- One of two arms that hold a 5 kg touch screen in front of a robot's chest; this one is on the robot's left.
- Position in mm: x to the robot's left from its middle plane, y backwards from its axis, z up from the floor.
- Screen: flat back, leaning back 19 degrees, its middle at y −159, z 1,043. This arm takes the two M4 threads at x 50, 50 above and below the middle along the screen.
- Plugs enter the screen's back up to x 36 and must stay free.
- Torso: a steel plate with its outer face at x 62 and M5 threads at (y 22, z 1,030) and (y 22, z 1,066).
- Between them the arm passes a slot in the chest cover, x 60 to 66, z 1,016 to 1,080; the cover's outer face is at about y −105 there.
- Load for this arm: 25 N of weight acting at y −190, 20 N fore or aft at z 1,300, and 20 N sideways at the screen.
- Indoors, 1,000 a year.

The slot is only 6 mm wide, so the arm has to be a sheet on edge. I cut it from 2 mm DC01 steel, bend it once and zinc plate it.

The foot lies flat on the screen's back. It starts at x 40, 4 mm clear of the plugs, and has two 4.5 mm holes. The bend brings the leg to x 62, flat against the torso plate. The leg narrows from the foot's 124 mm to 60 mm before it enters the slot. Its outline is cut 19 degrees off square to the foot, so the screen's lean needs no second bend.

At the torso bolts the load is 25 N × 212 mm + 20 N × 252 mm = 10.3 N m. On the 60 × 2 mm section, less its two bolt holes, that is about 11 MPa, and each M5 screw takes about 290 N. Sideways the sheet is weaker: held at both ends it sees 20 N × 90 mm / 33 mm³ = 55 MPa at the bolt holes, still well within this steel.

CAD program (CadQuery, mm):

```python
"""Left screen bracket, drawn as it lies on the screen: x to the robot's left, y up the screen, z toward the visitor.
The origin is on the foot's rear face, behind the screen's middle: x 0, y -157.5, z 1042 on the robot."""

import math
import cadquery as cq

SCREEN_AT, SCREEN_LEAN = (0, -201, 1057), 19
HUMP_Z = -44
VESA = 100  # VESA MIS-D 100, M4
PORT_W = 72
YOKE_Z = (1018, 1078)
UPRIGHT_X = 50
COLUMN_X = UPRIGHT_X + 10
SHEET = 2
YOKE_BOLTS = ((22, 1030), (22, 1066))
SIDES = (1, -1)  # the robot's left (+x) and right

lean = math.radians(SCREEN_LEAN)
SCREEN = cq.Plane(SCREEN_AT, (1, 0, 0), (0, -math.cos(lean), math.sin(lean)))  # z toward the visitor, y up the screen
YOKE = cq.Plane(SCREEN.toWorldCoords((0, 0, HUMP_Z - SHEET)), SCREEN.xDir, SCREEN.zDir)


def on_leg(y, z):
    """A point of the robot's side view, as (y, z) on the bracket's leg."""
    p = YOKE.toLocalCoords(cq.Vector(0, y, z))
    return p.y, p.z


half, inner = VESA / 2 + 12, PORT_W / 2 + 4
far = [on_leg(y, z) for y, z in ((-122, YOKE_Z[1]), (36, YOKE_Z[1]), (36, YOKE_Z[0]), (-122, YOKE_Z[0]))]
bolts = [on_leg(y, z) for y, z in YOKE_BOLTS]
r = math.sqrt(0.5)

# The foot takes two VESA screws; its bend's inner radius is one thickness
foot = (
    cq.Workplane("XZ")
    .moveTo(inner, 0)
    .lineTo(COLUMN_X, 0)
    .threePointArc((COLUMN_X + SHEET * r, SHEET * (r - 1)), (COLUMN_X + SHEET, -SHEET))
    .lineTo(COLUMN_X + 2 * SHEET, -SHEET)
    .threePointArc((COLUMN_X + 2 * SHEET * r, SHEET * (2 * r - 1)), (COLUMN_X, SHEET))
    .lineTo(inner, SHEET)
    .close()
    .extrude(half, both=True)
    .edges("|Z and <X")
    .fillet(4)
    .faces(">Z")
    .workplane(origin=(0, 0, 0))
    .pushPoints([(VESA / 2, s * VESA / 2) for s in SIDES])
    .hole(4.5)
)

# The leg reaches back to a torso plate
leg = (
    cq.Workplane("YZ", origin=(COLUMN_X + SHEET, 0, 0))
    .polyline([(half, -SHEET), *far, (-half, -SHEET)])
    .close()
    .extrude(SHEET)
    .edges("|X")
    .filter(lambda e: e.Center().z < -2 * SHEET)
    .fillet(4)
    .faces(">X")
    .workplane(origin=(0, 0, 0))
    .pushPoints(bolts)
    .hole(5.5)
)

result = foot.union(leg)
```
